Rear half of a desk figure's hollow body, gloss white to the eye. Datum: the seam with the front half, at the lid it stands on; x right, y rear, z up, in mm.

- Front half: 49 wide, 35 high, wall 1.8. Its bosses for 2.2 x 9.5 screws are at x ±15.5, z 12 and x ±12, z 29.5.
- Neck, halved by the seam: tube 12, flange 16 square and 2 thick, underside at z 31.
- Arm pegs, halved by the seam: axis z 26, 8.2 across, 9.4 long from x ±25.1, with a 10 mm collar 1.4 wide starting 5 in. Just past the collar a greased 6 x 1.5 O-ring rubs in the bore and holds the arm's pose.
- Lid: 2.2 screws rise 7.7 above it at (±10, 8).
- Lead: leaves rearward at z 5 in a grommet for a 6 mm hole and a 1.5 panel, flanges 9. Its connectors are already fitted.
- Loads: 100 N rearward on the chest at z 21.6; 20 N rearward on the head at z 82, which comes in through the neck; 50 N outward on an arm, 16 below its axis.
- 20 a year.

At twenty a year a mould can't pay, so the shell is printed in resin from its lip, then sanded and painted white outside. The wall is 1.8 mm.

A lip 1 mm thick reaches 2 mm into the front half and lines up the seam, which shows as an even 0.25 mm gap. The lip is cut away at the lower bosses and from just below the shoulders upward. The screws' heads lie in 5 mm wells with 3 mm floors, which leaves 6.5 mm of each screw for the front half.

Half of the neck's pocket and of both peg bores are formed here, so closing the shell traps neck and arms with no further screws. The neck's flange is bedded in silicone, which fills its 0.2 mm play and peels off. The bores have 0.2 mm play all round.

The lead can't be threaded, so the floor is open from the seam to an arch in the back. The shell closes over the lead, the grommet slides up into the arch, and the lid shuts it. Two bosses 8.4 mm high, on pads that stand flat on the lid, take the screws from below.

The model, in CadQuery:

```python
"""Body rear."""

import cadquery as cq

SIDES = (-1, 1)
TAPPER_STAND = 13
PILOT_D, PASS_D, BOSS_D = 1.75, 2.4, 5  # their pilot, clearance hole and boss
WELL_D, WELL_BOSS_D, WELL_FLOOR = 5, 7.6, 3  # the wells in the rear shells in which their heads lie
TIP_ROOM = 0.7  # pilot left under a screw's tip
LEAD_IN = 0.3  # chamfer at the mouths of the pilot holes and on the lip's edge
PLAY = 0.2  # round printed pieces, each side
SEAM_GAP = 0.25
LIP_LENGTH, LIP_WALL, LIP_ROOT = 2, 1, 2.5  # each rear shell's lip inside its front shell
LID_T = 2
PLATE_T = 3
BODY_SIZE, BODY_CROWNS, BODY_EDGE = (49, 44, 35.2), (50, 50, 50, 50, 200, 300), 8
BODY_CENTRE, BODY_WALL = (0, -2.5, 17.4), 1.8
BODY_SCREWS = [(s * x, z) for x, z in ((15.5, 12), (12, 29.5)) for s in SIDES]
STAND_SCREWS = [(s * 10, y) for y in (-13, 8) for s in SIDES]  # x, y of the screws up through plate and lid, two into each shell
STAND_PAD_D = 6
STAND_WASHER_T = 0.3
STAND_GRIP = LID_T + PLATE_T + STAND_WASHER_T
STAND_BOSS_H = TAPPER_STAND - STAND_GRIP + TIP_ROOM
GROMMET_Y, GROMMET_Z = 14.5, 5  # the lead leaves the lower back by a notch that the lid closes
GROMMET_HOLE = 6
GROMMET_PANEL = 1.5
GROMMET_D = 9
SHOULDER_X, SHOULDER_Z = 25.1, 26
JOURNAL_D, JOURNAL_L = 8.2, 9.4
KEEPER_D, KEEPER_AT, KEEPER_L, KEEPER_PLAY = 10, 5, 1.4, 0.15  # the collar that keeps the arm on
SHOULDER_BOSS_D = 13
CAP_Z = 21.6
NECK_D = 12
FLANGE_W = 16
FLANGE_T = 2
FLANGE_R = 2
COLLAR_W, COLLAR_LIP = 19.4, 1.6
LOWER_FLANGE_Z = 31


def behind(y):
    """The space behind a plane across the shell at y."""
    return cq.Workplane(origin=(0, y, 0)).box(100, 100, 100, centered=(True, False, True))


def pillow(size, crowns, edge, centre, inset=0.0):
    """A box whose faces (+x, -x, +y, -y, +z, -z) are crowned at these radii and whose edges are rounded; inset gives a surface parallel to it, inside."""
    core = cq.Workplane(origin=centre).box(*size)
    for k, crown in enumerate(crowns):
        out = cq.Vector(*(-SIDES[k % 2] * (k // 2 == axis) for axis in range(3)))
        plane = cq.Plane(
            origin=cq.Vector(*centre) + out * (size[k // 2] / 2 - crown),
            xDir=out * -1,
            normal=cq.Vector(out.y, out.z, out.x),
        )
        core = core.intersect(cq.Workplane(plane).sphere(crown - edge))
    skins = core.solids().shell(edge - inset).shells().vals()
    outer = max(skins, key=lambda s: s.BoundingBox().DiagonalLength)
    return cq.Workplane(obj=cq.Solid.makeSolid(outer))


def body_skin(inset=0.0):
    return pillow(BODY_SIZE, BODY_CROWNS, BODY_EDGE, BODY_CENTRE, inset)


def at_seam(skin):
    """The outline of a skin at the seam, ready to extrude; forward is positive."""
    seam = cq.Face.makePlane(200, 200, (0, 0, 0), (0, -1, 0))
    outline = seam.intersect(skin.val()).Faces()[0].outerWire()
    return cq.Workplane("XZ").add(outline).toPending()


def rear_shell(skin, wall):
    """The shell behind the seam, with the shadow gap and the lip that enters the front shell."""
    lip = (
        at_seam(skin(wall + PLAY))
        .extrude(LIP_LENGTH)
        .faces("<Y")
        .edges()
        .chamfer(LEAD_IN)
        .union(at_seam(skin(wall / 2)).extrude(-LIP_ROOT))
        .cut(at_seam(skin(wall + PLAY + LIP_WALL)).extrude(2 * LIP_ROOT, both=True))
    )
    return skin().cut(skin(wall)).intersect(behind(SEAM_GAP)).union(lip)


def pilot(depth):
    """The cutter of a pilot hole with its lead-in, from z = 0 up."""
    r = PILOT_D / 2
    return (
        cq.Workplane("XZ")
        .polyline([(0, 0), (r + LEAD_IN, 0), (r, LEAD_IN), (r, depth), (0, depth)])
        .close()
        .revolve(360, (0, 0, 0), (0, 1, 0))
    )


def screw_wells(places):
    """The cutter of the screws' wells, from the seam back."""
    holes = cq.Workplane("XZ").pushPoints(places).circle(PASS_D / 2).extrude(-WELL_FLOOR)
    wells = (
        cq.Workplane("XZ", origin=(0, WELL_FLOOR, 0))
        .pushPoints(places)
        .circle(WELL_D / 2)
        .extrude(-BODY_SIZE[1])
    )
    return holes.union(wells)


def neck_room(floor_z):
    """What a neck's tube and flange take out of the shell."""
    width = FLANGE_W + 2 * PLAY
    return (
        cq.Workplane(origin=(0, 0, floor_z))
        .box(width, width, FLANGE_T + PLAY, centered=(True, True, False))
        .edges("|Z")
        .fillet(FLANGE_R / 2)
        .union(cq.Workplane(origin=(0, 0, floor_z)).cylinder(NECK_D, NECK_D / 2 + PLAY))
    )


def shoulder(side, depth=0.0):
    """A plane across a shoulder, at this depth under its face; its normal points outward."""
    return cq.Plane(
        origin=(side * (SHOULDER_X - depth), 0, SHOULDER_Z),
        xDir=(0, side, 0),
        normal=(side, 0, 0),
    )


def body_seam_blocks():
    """The neck's collar and both shoulder bosses, which the seam halves."""
    blocks = (
        cq.Workplane(origin=(0, 0, LOWER_FLANGE_Z - COLLAR_LIP))
        .box(COLLAR_W, COLLAR_W, NECK_D, centered=(True, True, False))
        .edges("|Z")
        .fillet(FLANGE_R)
    )
    for side in SIDES:
        blocks = blocks.union(cq.Workplane(shoulder(side)).circle(SHOULDER_BOSS_D / 2).extrude(-JOURNAL_L))
    return blocks


def shoulder_room(side):
    """The bore in which the journal runs and the O-ring rubs, and the groove for the arm's collar."""
    bore = cq.Workplane(shoulder(side)).circle(JOURNAL_D / 2 + PLAY).extrude(-(JOURNAL_L + PLAY))
    groove = (
        cq.Workplane(shoulder(side, KEEPER_AT - KEEPER_PLAY))
        .circle(KEEPER_D / 2 + PLAY)
        .extrude(-(KEEPER_L + 2 * KEEPER_PLAY))
    )
    return bore.union(groove)


def body_bosses(places, d):
    """Screw bosses across the seam, each on a web to the floor or the roof."""
    bosses = cq.Workplane("XZ").pushPoints(places).circle(d / 2).extrude(-BODY_SIZE[1])
    webs = (
        cq.Workplane("XZ")
        .pushPoints([(x, z - BOSS_D if z < CAP_Z else z + BOSS_D) for x, z in places])
        .rect(BOSS_D / 2, 2 * BOSS_D)
        .extrude(-BODY_SIZE[1])
    )
    return bosses.union(webs)


def stand_bosses(places):
    """A boss for each stand screw, on a pad that fills the crown out to the lid."""
    pads = cq.Workplane().pushPoints(places).circle(STAND_PAD_D / 2).extrude(BODY_WALL / 2)
    return pads.union(cq.Workplane().pushPoints(places).circle(BOSS_D / 2).extrude(STAND_BOSS_H))


def doorway(width, y):
    """An arch round the grommet's axis, open downward."""
    return (
        cq.Workplane("XZ", origin=(0, y, 0))
        .moveTo(-width / 2, -GROMMET_Z)
        .lineTo(-width / 2, GROMMET_Z)
        .threePointArc((0, GROMMET_Z + width / 2), (width / 2, GROMMET_Z))
        .lineTo(width / 2, -GROMMET_Z)
        .close()
    )


inside = GROMMET_Y - GROMMET_PANEL
shell = rear_shell(body_skin, BODY_WALL).intersect(
    cq.Workplane().box(100, 100, 100, centered=(True, True, False))
)

# the lip leaves room for the front's bosses, and ends under the shoulders
shell = shell.cut(
    cq.Workplane("XZ").pushPoints(BODY_SCREWS[:2]).rect(BOSS_D + 1, 4 * BOSS_D).extrude(LIP_LENGTH)
)
shell = shell.cut(
    cq.Workplane("XZ")
    .center(0, SHOULDER_Z - SHOULDER_BOSS_D / 2 - 0.5 + BODY_SIZE[2] / 2)
    .rect(BODY_SIZE[0], BODY_SIZE[2])
    .extrude(LIP_LENGTH)
)

blocks = (
    body_seam_blocks()
    .intersect(behind(0))
    .union(body_bosses(BODY_SCREWS, WELL_BOSS_D))
    .union(doorway(GROMMET_D + 2 * BODY_WALL, inside).extrude(-BODY_SIZE[1]))
    .intersect(body_skin(0.6 * BODY_WALL))
)
shell = shell.union(blocks).union(stand_bosses(STAND_SCREWS[2:]))

# The floor is open from the seam to the grommet's panel, so the shell closes over the finished lead
shell = (
    shell.cut(doorway(GROMMET_D + 1, inside).extrude(inside + LIP_LENGTH))
    .cut(doorway(GROMMET_HOLE, inside).extrude(-GROMMET_PANEL))
    .cut(doorway(GROMMET_D + 1, GROMMET_Y).extrude(-GROMMET_D))
    .cut(neck_room(LOWER_FLANGE_Z))
)
for side in SIDES:
    shell = shell.cut(shoulder_room(side))
shell = shell.cut(screw_wells(BODY_SCREWS))
for x, y in STAND_SCREWS[2:]:
    shell = shell.cut(pilot(STAND_BOSS_H).translate((x, y, 0)))

result = shell
```
